Two flat bars, one on the upper arm and one on the forearm of an exoskeleton, turn on each other at the wearer's elbow. The pin that joins them is to be designed.

- Datum: the upper-arm bar's face towards the forearm bar.
- Upper-arm bar: aluminium, 5 mm thick, 8.1 mm hole. Behind it come a 1.6 mm washer and an M8 lock nut 9.2 mm high.
- Forearm bar: 5 mm thick, carrying a flanged polymer bush of 10 mm bore. With its flange the bush fills the first 6 mm above the datum.
- Tightening the nut must not bind the hinge.
- Motion: 135°, back and forth, all day.
- Load: 250 N across the pin, from a 55 N side push at the wrist.
- A plastic block starts 17 mm above the datum.
- Sweat and skin contact; no lubrication.
- Quantity: five a year.

The nut must clamp something other than the bush, so the pin is stepped. A 9.95 mm journal runs in the bush and its shoulder seats on the upper-arm bar. The journal is 6.4 mm long against 6 mm of bush, which leaves 0.4 mm of end play however tight the nut is.

The shoulder is narrow: between its 0.3 mm chamfer and the 8.1 mm hole only 17 mm² bear. At 2 kN of clamping that is 117 MPa on the aluminium, so the nut is tightened lightly and relies on its locking ring.

The M8 shank is 18 mm long: 5 for the bar, 1.6 for the washer and 9.2 for the nut, with 2.2 to spare. The tip is chamfered over 0.8 mm, so 1.4 mm of full thread, about one turn, comes out of the nut. With a shank of 16 mm the full thread would end 0.6 mm inside the nut's locking ring. The side load acts about 3.5 mm from the shoulder and bends the thread's root with some 33 MPa. The bush sees about 4 MPa.

A 20 mm head, 4 mm high, retains the forearm bar and ends 6.6 mm short of the block. It takes a 5 mm hex key. Stainless 303 turns well, but its sulphur lets it pit in sweat and give off nickel to the skin. The pin is made of 316L instead, which is slower to turn but no matter for five a year; shank, journal and head come from one chucking.

CAD program (OpenSCAD, mm):

```openscad
// Hinge pin, of stainless steel 316L. Its shoulder seats on the upper bar, so that the nut leaves the hinge free.

$fn = 96;
eps = 0.01;

LEAD_IN = 0.5;
BAR_T = 5;
BAR_GAP = 1;
PIN_D = 10;
PIN_HEAD = 20;
PIN_HEAD_H = 4;
PIN_THREAD = 8;
PIN_THREAD_L = 18;  // brings a full turn of thread out of the lock nut
PIN_KEY = 5;
PIN_TIP = 0.8;
PIN_EDGE = 0.3;

// Flat-bottomed hole, down from z = 0.
// Half a facet of turn keeps its corners off the flats of the socket.
module bore(d, depth) {
    translate([0, 0, -depth])
        rotate(180 / $fn)
            cylinder(d = d, h = depth + eps);
}

// Hexagon of width key across the flats, down from z = 0.
module hex_socket(key, depth) {
    translate([0, 0, -depth])
        cylinder(r = key / 2 / cos(30), h = depth + eps, $fn = 6);
}

PIN_RUN = BAR_GAP + BAR_T + 0.4;
PIN_RUN_D = PIN_D - 0.05;

top = PIN_RUN + PIN_HEAD_H;
shank = PIN_THREAD / 2;

module pin() {
    difference() {
        // A half section through the axis, to be revolved.
        rotate_extrude()
            polygon([
                [0, -PIN_THREAD_L],
                [shank - PIN_TIP, -PIN_THREAD_L],
                [shank, PIN_TIP - PIN_THREAD_L],
                [shank, 0],
                [PIN_RUN_D / 2 - PIN_EDGE, 0],
                [PIN_RUN_D / 2, PIN_EDGE],
                [PIN_RUN_D / 2, PIN_RUN],
                [PIN_HEAD / 2, PIN_RUN],
                [PIN_HEAD / 2, top - LEAD_IN],
                [PIN_HEAD / 2 - LEAD_IN, top],
                [0, top]
            ]);
        translate([0, 0, top]) {
            hex_socket(PIN_KEY, PIN_HEAD_H);
            bore(PIN_KEY, PIN_HEAD_H + 1);
        }
    }
}

pin();
```
